Three branches leave the power tray, each through its own slow bolt-down fuse of up to 100 A. A branch draws up to 80 A in hover and 150 A for seconds. One end of a fuse is screwed to the plus bar. We need a landing for the other end, where the branch's cable lug joins it. That's three per aircraft, 180 a year.

The tray is an insulating sheet, 4 mm thick. For each block it has three 5.5 mm holes in line: one in the middle and one 9 mm to each side. The fuse's tab and the cable lug are each 1 mm thick with 5.3 mm holes, and both go over the middle hole. The plus bar's terminal is 30 mm away, square to the line of holes; that bar is 15 mm wide and its top is 6 mm above the tray. The next block's centre is 30 mm further along the line.

It must not turn when the terminal screw is tightened, and vibration must not loosen it. -15 to 45 °C.

The joint carries up to 80 A in hover and 150 A for seconds and warms up, so the block is copper, tinned to keep the contact clean. Flat bar of 15 x 6 mm only has to be sawn to length, drilled and tapped.

The 6 mm thickness brings its top level with the plus bar, so the fuse lies flat and isn't bent when it is screwed down. The lug sits directly on the fuse's tab. Current passes from face to face, while the block clamps the two and draws heat from them.

Three M5 threads lie 9 mm apart. The middle one takes the terminal screw. The outer two take screws from under the tray, and with one on each side the block can't turn. Nothing in the block itself keeps screws from working loose in vibration, so all three are fitted with medium-strength thread lock. The current doesn't depend on the threads, so this does the joint no harm. The screws still come undone with hand tools; whoever changes a fuse cleans the terminal screw and gives it fresh thread lock.

At 27 mm long, it leaves 3 mm to the next block, which is on a different circuit once a fuse has blown. The plus bar is 15 mm away, face to face.

The model, in CadQuery:

```python
"""Fuse block."""

import cadquery as cq

FUSE_BLOCK = (15, 27, 6)
FUSE_BLOCK_HOLE_Y = (-9, 0, 9)  # M5; all three screws are fitted with medium-strength thread lock


def tapped_bar(size, holes):
    return (
        cq.Workplane("XY")
        .rect(*size[:2])
        .pushPoints([(0, y) for y in holes])
        .circle(5 / 2)
        .extrude(size[2])
    )


def make_fuse_block():
    """Joins a fuse to the lug of its branch"""
    return tapped_bar(FUSE_BLOCK, FUSE_BLOCK_HOLE_Y)


result = make_fuse_block()
```
